A driverless warehouse truck, 4900 kg laden, needs a low wall that closes its floor frame round the rear and takes the knocks; 100 are needed a year. Measured from the truck's centreline, the front face of its cross bulkhead and the ground, it wraps a floor plate 60 to 80 high, whose edge runs 608 out to 350 behind the bulkhead face, then turns 67° at radius 118 and closes in an arc of 1372. The 12 mm outer leg walls butt against its front ends at 608 to 620 out, an 8 mm wall stands on its top at 260, from 608 to 616 out, and the ground clearance is at least 50. It carries a charging plate on the right, 155 back and 160 high, held at 85 each side of its cable. At the rear middle a scanner lead passes at 175 in a 22 mm bush hole, and the lead of a glued safety edge at 90.

The wall has to follow the floor's edge in one sweep, meet the leg walls and survive knocks. One strip of S235, cut flat with its holes and then rolled, does this without a corner weld; mild steel rolls easily to the 118 mm inside radius.

I make it 12 mm thick, so it meets the leg walls face to face and passes their load on. The 8 mm wall above then stands wholly on its top edge, with 4 mm left outside for the 3 mm panel that covers it. The strip runs from 55 to 260 above the ground, 205 high.

The charging plate gets two M8 threads, 170 apart, cut straight into the 12 mm, so no nuts are needed behind. Between them is a 40 mm hole for the cables. At the rear, a 22 mm hole takes the scanner's bush and a 6 mm hole the edge strip's lead.

The part in OpenSCAD (millimetres):

```openscad
// Skirt. The bulkhead's front face lies at X = 975, the centreline at Y = 0 and the ground at Z = 0.
//
// X runs to the rear, which is the drive end; +Y is the truck's right.

$fn = 96;

HALF = 620;
CORNER_X = 1325;
CORNER_R = 130;
CORNER_TURN = 67;
CORNER_Y = HALF - CORNER_R;
END_R = CORNER_R + CORNER_Y / cos(CORNER_TURN);
END_X = CORNER_X - CORNER_Y * tan(CORNER_TURN);
BASE_LOW = 55;
BASE_TOP = 260;
FLOOR_TOP = 80;
SKIRT_T = 12;
BULK_X = 975;
SCANNER_Z = 200;
CHARGE_AT = [1130, 160];
BUSH_HOLE = 22;
CORNER_STEPS = 48;
END_STEPS = 96;
eps = 0.1;

function on_corner(angle, inset, side = 1) = [
    CORNER_X + (CORNER_R - inset) * sin(angle),
    side * (CORNER_Y + (CORNER_R - inset) * cos(angle))
];

function on_end(angle, inset) = [
    END_X + (END_R - inset) * cos(angle),
    (END_R - inset) * sin(angle)
];

// The body's outline from the near side round the drive end to the far side.
module plan(inset, x0 = BULK_X) {
    half_end = 90 - CORNER_TURN;
    polygon(concat(
        [[x0, inset - HALF]],
        [for (i = [0 : CORNER_STEPS]) on_corner(CORNER_TURN * i / CORNER_STEPS, inset, -1)],
        [for (i = [1 : END_STEPS - 1]) on_end(half_end * (2 * i / END_STEPS - 1), inset)],
        [for (i = [CORNER_STEPS : -1 : 0]) on_corner(CORNER_TURN * i / CORNER_STEPS, inset)],
        [[x0, HALF - inset]]
    ));
}

// A sheet that is rolled round the drive end.
module band(inset, t, z0, z1) {
    translate([0, 0, z0])
        linear_extrude(z1 - z0)
            difference() {
                plan(inset);
                plan(inset + t, BULK_X - eps);
            }
}

difference() {
    band(0, SKIRT_T, BASE_LOW, BASE_TOP);

    for (hole = [[-85, 8], [0, 40], [85, 8]])
        translate([CHARGE_AT[0] + hole[0], HALF + eps, CHARGE_AT[1]])
            rotate([90, 0, 0])
                cylinder(d = hole[1], h = SKIRT_T + 2 * eps);

    for (hole = [[BUSH_HOLE, SCANNER_Z - 25], [6, FLOOR_TOP + 10]])
        translate([END_X + END_R + 1, 0, hole[1]])
            rotate([0, -90, 0])
                cylinder(d = hole[0], h = SKIRT_T + 2);
}
```
